The deck of our robot turns on a large geared ring, driven by a small pinion. We need the plate that holds the pinion's gearbox to the lifting frame.

Origin is the deck's axis on top of the frame, x to the rear, y to the right. In millimetres:

- frame: M6 threads at x 150, y -2, -40 and -78; the frame ends at x 162
- gearbox, hung below: axis at (197.0, -34.7), pilot 50, four M6 on a 70 circle, at 45 degrees to x
- position switch, M12, upright at (207.8, -120)

The ring's fixed part fills radius 134. Beyond it the turning part passes 8 above the frame, and its teeth, beyond radius 162, pass 13 above. A cover's edge at x 264 needs a 25 mm finger gap.

The teeth push with 0.8 kN, 1.6 at peak. Gearbox and motor weigh 2.7 kg. 1,500 a year.

The ring turns 8 mm above the frame, so whatever lies under it must be thin and flush. A 6 mm plate leaves 2 mm of air, and the three frame screws are countersunk into it.

The tooth force acts only about 20 mm above the plate: 32 N m at peak, little for a plate more than 100 mm wide. S355 is laser-cut, and the fits are machined afterwards.

The plate starts at x 138, 4 mm clear of the ring's fixed part, and ends at x 238, which keeps 26 mm to the cover's edge. It covers y from 10 to -136, enough for the gearbox and the switch, with one corner cut off.

The 50 mm pilot bore sets the pinion's place in the plate, so it is bored to fit, with a lead-in. The gearbox enters from below, so the 0.5 mm lead-in is on the underside; on top it would leave the pilot a sharp edge to find.

Alone, the three countersunk screws could leave the plate a few tenths of a millimetre off on the frame. The teeth have 0.16 mm of play, which is gone once the pinion stands 0.22 mm too close. So two 6 mm dowels place the plate, at x 150, y -21 and -59, between the screws. They are pressed into the frame and slip into the plate's 6.03 mm holes, which lets the pinion come less than 0.02 mm closer. We ask the frame's designer for two 6 H7 holes at these places, bored in one setting with the ring's dowel holes. The dowels are 14 long and stand 5 above the frame, 1 below the plate's top.
 The gearbox screws only clamp, through 6.6 mm holes; their heads sit under or beyond the ring's teeth, where there is more height. The switch screws into a 12 mm threaded hole, where a nut locks it at its height.

CAD program (CadQuery, mm):

```python
"""Motor plate."""

import math
import cadquery as cq

PLATE_T = 6
LEAD_IN = 0.5
MODULE = 2
RING_TEETH = 175
PINION_TEETH = 25
PINION_ANGLE = -10
TURN_PILOT = 50
TURN_PCD = 70
ZERO_R, ZERO_ANGLE = 240, -30
SWITCH_D = 12
DOWEL_SLIP = 6.03  # slip fit for 6 mm dowels, which are pressed into the frame
CLEAR = {3: 3.4, 4: 4.5, 5: 5.5, 6: 6.6, 8: 9, 10: 11}  # ISO 273 clearance holes


def polar(radius, angle, centre=(0, 0)):
    return (centre[0] + radius * math.cos(math.radians(angle)), centre[1] + radius * math.sin(math.radians(angle)))


def circle_of(diameter, count, start=0, centre=(0, 0)):
    return [polar(diameter / 2, start + k * 360 / count, centre) for k in range(count)]


PINION_AT = polar(MODULE * (RING_TEETH + PINION_TEETH) / 2, PINION_ANGLE)
ZERO_AT = polar(ZERO_R, ZERO_ANGLE)
MOTOR_PLATE_BOLTS = [(150, y) for y in (-2, -40, -78)]
MOTOR_PLATE_DOWELS = [(150, y) for y in (-21, -59)]
TURN_BOLTS = circle_of(TURN_PCD, 4, 45, PINION_AT)


plate = (
    cq.Workplane("XY")
    .polyline([(138, 10), (238, 10), (238, -136), (190, -136), (138, -90)])
    .close()
    .extrude(PLATE_T)
    .edges("|Z")
    .fillet(10)
)

# H7 bores and slip fits, with a lead-in on the underside.
plate = (
    plate.faces(">Z")
    .workplane(origin=(0, 0, 0))
    .pushPoints([PINION_AT])
    .hole(TURN_PILOT)
    .pushPoints(MOTOR_PLATE_DOWELS)
    .hole(DOWEL_SLIP)
    .faces("<Z")
    .edges()
    .filter(lambda e: e.IsClosed())
    .chamfer(LEAD_IN)
)

# Clearance holes, holes for ISO 10642 screws, and the switch hole.
plate = (
    plate.faces(">Z")
    .workplane(origin=(0, 0, 0))
    .pushPoints(TURN_BOLTS)
    .hole(CLEAR[6])
    .pushPoints(MOTOR_PLATE_BOLTS)
    .cskHole(CLEAR[6], 2.24 * 6, 90)
    .pushPoints([ZERO_AT])
    .hole(SWITCH_D)
)

result = plate
```
